Under the basin, a steel washer pulls a tap down against its deck. Ceramic is rough there and cracks under point loads, so a soft layer has to go between them. Yearly need: 20,000.

The steel washer measures 56 mm outside, 32.5 mm inside and 4 mm thick. Two screws press it from below, 22 mm either side of the axis, with 820 N or more in total. An M32 stem passes through both. The tap hole can be 37 mm wide, with the stem against one side. The place is damp, and the fitter slides the pieces up by hand over hoses. Each millimetre of thickness takes a millimetre from the deck that the stem can clamp.

The soft layer should back the whole steel face, so it takes the same 56 × 32.5 mm outline; the bore slips over the M32 stem with 0.5 mm of play.

In the worst position the hole's edge is 21 mm from the stem's axis. The ring still overlaps the ceramic there by 6.75 mm. Over a 37 mm hole, 1,390 mm² bears on the basin, so 820 N gives 0.6 MPa, which rubber spreads without harm to the clay.

I keep it at 2 mm: soft enough to bed into a rough surface, and little is lost from the clamping length. EPDM sheet, cut on a steel-rule die, stands the damp.

CAD program (CadQuery, mm):

```python
"""Rubber washer."""

import cadquery as cq

RUBBER_WASHER = (56, 32.5, 2)


def ring(outside, inside, thick, z=0):
    return (
        cq.Workplane("XY")
        .workplane(offset=z)
        .circle(outside / 2)
        .circle(inside / 2)
        .extrude(thick)
    )


result = ring(*RUBBER_WASHER)
```
